This is the upright shaft of a drone's steered nose wheel. It turns ±25° and slides up 25 mm on landing. 24 a year.

Heights from the ground, wheel extended. The fork's crown is S355 plate from 238 to 246 mm, with a 25.3 mm hole, and will be welded to your shaft. A 44 mm polyurethane spring, bore 27, stands from 250 to 300 mm and needs a seat below. Two plastic bushes, bore 25.03 mm, guide the shaft between 304 and 409.5 mm. They shrink in frost and swell in the wet. On top, from 409.65 mm, sits a 6.35 mm steering arm with a 20.2 mm hole that has flats 16.1 mm apart, held by an M12 nut and washer.

The spring takes up to 2.2 kN. Allow 0.8 kN sideways at the ground.

Welding to the fork decides the steel: S355, turned from bar.

A 44 mm collar, 4 mm thick, rests on the crown. It gives the weld a shoulder and the spring a full seat. Above it the shaft is 24.88 mm, so it has 0.15 mm of play when the bushes change size.

Side load bends it most near the lower bush: 0.8 kN × 304 mm = 243 N m, or 161 MPa. A 14 mm hole drilled 50 mm up from the foot saves weight where bending is lower. At its end the stress is 169 MPa, about half of the 335 MPa yield that S355 has in bar this thick.

The top steps down to 20 mm with two flats 15.9 mm apart, so steering torque goes through the flats and not through friction. That neck is 0.4 mm shorter than the arm is thick. The nut therefore clamps the arm against the 24.88 mm shoulder. The M12 thread ends 20 mm above the arm.

The part in CadQuery (millimetres):

```python
"""Nose stem."""

import cadquery as cq

PLATE = 6.35
BALL_SEAT = 16
STEM_BORE = (14, 50)
FORK_TOP = 246
FORK_T = 7.94
STEM_D = 25
STEM_NECK = 20
STEM_FLATS = 16
STEM_SHOULDER = 250
STEM_PLAY = 0.12  # off the stem, for bushes that shrink in frost and swell in the wet
LEG_SPRING = (44, 50)
DECK_Z = 400

ARM_Z = DECK_Z + BALL_SEAT - PLATE  # the steering arm's underside


def stem_profile():
    """It turns and slides in the two bushes; the spring stands on its collar, and the steering arm stops the rebound."""
    r, collar, neck, seat, top = (STEM_D - STEM_PLAY) / 2, LEG_SPRING[0] / 2, STEM_NECK / 2, ARM_Z + PLATE - 0.4, DECK_Z + BALL_SEAT + 20
    foot = [(0, FORK_TOP - FORK_T), (STEM_D / 2, FORK_TOP - FORK_T), (STEM_D / 2, FORK_TOP), (collar, FORK_TOP), (collar, STEM_SHOULDER), (r + 1, STEM_SHOULDER), (r, STEM_SHOULDER + 1)]
    return [*foot, (r, ARM_Z - 0.5), (r - 0.5, ARM_Z), (neck, ARM_Z), (neck, seat - 0.5), (neck - 0.5, seat), (6, seat), (6, top - 1), (5, top), (0, top)]


foot, (bore, deep) = FORK_TOP - FORK_T, STEM_BORE
flat = (STEM_FLATS - 0.1) / 2

stem = cq.Workplane("XZ").polyline(stem_profile()).close().revolve(360, (0, 0, 0), (0, 1, 0))
stem = stem.cut(cq.Workplane("XY", origin=(0, 0, foot)).circle(bore / 2).extrude(deep))
for way in (-1, 1):
    stem = stem.cut(
        cq.Workplane("XY", origin=(0, way * (flat + STEM_D) / 2, ARM_Z))
        .rect(2 * STEM_D, STEM_D - flat)
        .extrude(PLATE)
    )

result = stem
```
